A drone's 50-litre tank drops between two aluminium beams and hangs by its shoulder. Pads carry it there and keep it from rattling.

- Datum: the beam's upper inner edge. The beam's top is 30 mm wide.
- The tank's shoulder lies 4 mm above the beam's top.
- The tank's side wall hangs 4 mm inboard of the beam's inner face. A 3 mm inside radius joins it to the shoulder.
- There are 160 mm free along the beam for each pad.
- The full tank with its pumps weighs about 54 kg. At full thrust each of the four pads sees some 230 N.
- The tank is lifted out often, so the pad must guide it in and stay on the beam.
- Pesticide, sun and water reach it.
- 1,600 a year.

One angle of rubber does both jobs. Its flat leg is 4 mm thick and 26 mm wide and fills the gap under the shoulder. Its upright leg hangs 18 mm down the beam's inner face and keeps plastic off metal when the tank sways. That leg is 3.5 mm thick in a 4 mm gap, so the tank slides in without dragging the pad along. The angle has nothing that grips the beam, so both legs are glued to it, with an adhesive made for EPDM on aluminium.

The outer corner has a 4 mm radius. It clears the tank's 3 mm inside radius and leads the tank in.

At 120 mm long, the pad spreads 230 N over about 3,000 mm², or 0.08 MPa. That is low enough for soft rubber to keep its height.

The section is the same all along, so the pad is cut from an extruded EPDM strip. EPDM stands up to sun and water. Contact with oily spray mixes remains to be tested.

The part in build123d (millimetres):

```python
"""Tank pad."""

from build123d import *

ARM_Z = 565
BEAM_H = 70
BEAM_TOP = ARM_Z + BEAM_H / 2
TANK_Z = BEAM_TOP + 4
PAD_L = 120


def outline(corners, plane=Plane.XY):
    """A face through corners (x, y) or (x, y, radius)."""
    with BuildSketch() as sketch:
        with BuildLine():
            FilletPolyline(*[c[:2] for c in corners], radius=[c[2] if len(c) > 2 else 0 for c in corners], close=True) if any(len(c) > 2 for c in corners) else Polyline(*corners, close=True)
        make_face()
    face = sketch.sketch.face()
    return plane * (face if face.normal_at().Z > 0 else -face)


PAD_SECTION = [(0, 0), (26, 0), (26, TANK_Z - BEAM_TOP), (-3.5, TANK_Z - BEAM_TOP, 4), (-3.5, -18), (0, -18)]

with BuildPart() as pad:
    extrude(outline(PAD_SECTION, Plane.YZ), PAD_L / 2, both=True)

result = pad.part
```
